The motors of a crop sprayer draw cooling air up through eight 15 mm holes in the roof of the spinning bell, and spray must not fall in. This part roofs the holes and drives the air out. The holes lie on a radius of 32.5 mm. The bell's roof is flat from a raised pad of 23 mm radius to its rim at 44.5 mm, and has two 3.4 mm holes at 34 mm radius, opposite each other. The propeller's hub lies on the pad, 4 mm above the roof, and spans both small holes with a band about 21 mm wide. Speed reaches 3,700 rpm, clockwise on half the motors and anticlockwise on the rest. 12,000 a year.

There are only 4 mm between roof and hub, so cover and fan have to be one thin piece. PA6-GF30 moulds it with a 1.5 mm top and stands the motor's warmth. Its rim runs at 17 m/s, which stresses the ring by only about 0.4 MPa.

Twelve straight radial vanes throw the air outward. Being straight, they work the same in both directions, so one part serves all four motors. The air leaves through a slot 2 mm high under the edge, facing sideways, where falling drops don't enter. The top spans 23.25 to 43.5 mm in radius and covers every hole.

No screws are needed. Two 3 mm pegs drop into the bell's small holes and turn the cover with it. Above each peg a small pad stands 0.15 mm higher than the hub's seat, and the hub crushes it as it is screwed down. The rest of the top stays 0.1 mm below the hub, which therefore still seats on metal. Pads only 0.03 mm high would be too little: a moulded height of 4 mm scatters by about 0.05 mm either way, so some covers would lie loose and rattle. At 0.15 mm the hub always has 0.1 to 0.2 mm to crush. The pads are 1 mm across the tip, with about a seventh of the area of 2.6 mm ones, so that the hub still crushes them easily.

The model, in CadQuery:

```python
"""Fan cover. Roofs the bell's air holes against spray; the vanes under it throw the air out at its edge. Two pegs key it to the bell, and the hub holds it down.
The axis is z; the bell's roof reaches from z = 32 to z = 35, and the hub's seat is at z = 39."""

import math

import cadquery as cq

BELL_D, BELL_Z, BELL_ROOF = 89, (6, 39), (32, 35)
BELL_PAD_R = 23
FAN_VANES = 12
FAN_VANE_T = 1.2
FAN_WALL = 1.5
FAN_PEGS, FAN_PEG_D = [(0, -34), (0, 34)], 3
FAN_PAD_D, FAN_PAD_RISE = 1, 0.15  # tip, and height over the hub's seat: the moulding scatters by 0.05 either way, so the hub crushes 0.1 to 0.2
FAN_GAP = 2  # air enters under the bell's rim, passes the windings and leaves here: 1.8 l/s at 2500 rpm


def turned(profile, at=(0, 0, 0)):
    """Revolves a profile of (radius, z) about an upright axis."""
    return cq.Workplane("XZ", origin=at).polyline(profile).close().revolve(360, (0, 0, 0), (0, 1, 0))


bore, edge, foot, top = BELL_PAD_R + 0.25, BELL_D / 2 - 1, BELL_ROOF[1], BELL_Z[1] - 0.1
cover = turned([(bore, foot), (bore + FAN_WALL, foot), (bore + FAN_WALL + 0.1, top - FAN_WALL), (edge - 3.8, top - FAN_WALL), (edge - 1, foot + FAN_GAP), (edge, foot + FAN_GAP), (edge, foot + FAN_GAP + 0.8),
                (edge - 3.5, top), (bore + 0.05, top)])

vane_l, vane_h = edge - bore - 2, top - FAN_WALL - foot + 0.2
draft = vane_h * math.tan(math.radians(1))  # each side leans out by this much at the roof
vane = (
    cq.Workplane("XY", origin=(0, 0, foot))
    .rect(vane_l, FAN_VANE_T)
    .workplane(offset=vane_h)
    .rect(vane_l + 2 * draft, FAN_VANE_T + 2 * draft)
    .loft()
)
vanes = (
    cq.Workplane("XY")
    .polarArray((bore + edge) / 2, 180 / FAN_VANES, 360, FAN_VANES)
    .eachpoint(lambda loc: vane.val().moved(loc))
)
cover = cover.union(vanes)

for x, y in FAN_PEGS:  # each peg hangs from a post, under a pad that the hub crushes
    r = FAN_PEG_D / 2
    cover = cover.union(
        turned([(0, foot - 2.7), (r - 0.4, foot - 2.7), (r, foot - 2.2), (r, foot), (r + 0.8, foot), (r + 0.9, top - 0.5), (FAN_PAD_D / 2 + 0.1, top), (FAN_PAD_D / 2, BELL_Z[1] + FAN_PAD_RISE), (0, BELL_Z[1] + FAN_PAD_RISE)], (x, y, 0))
    )

result = cover
```
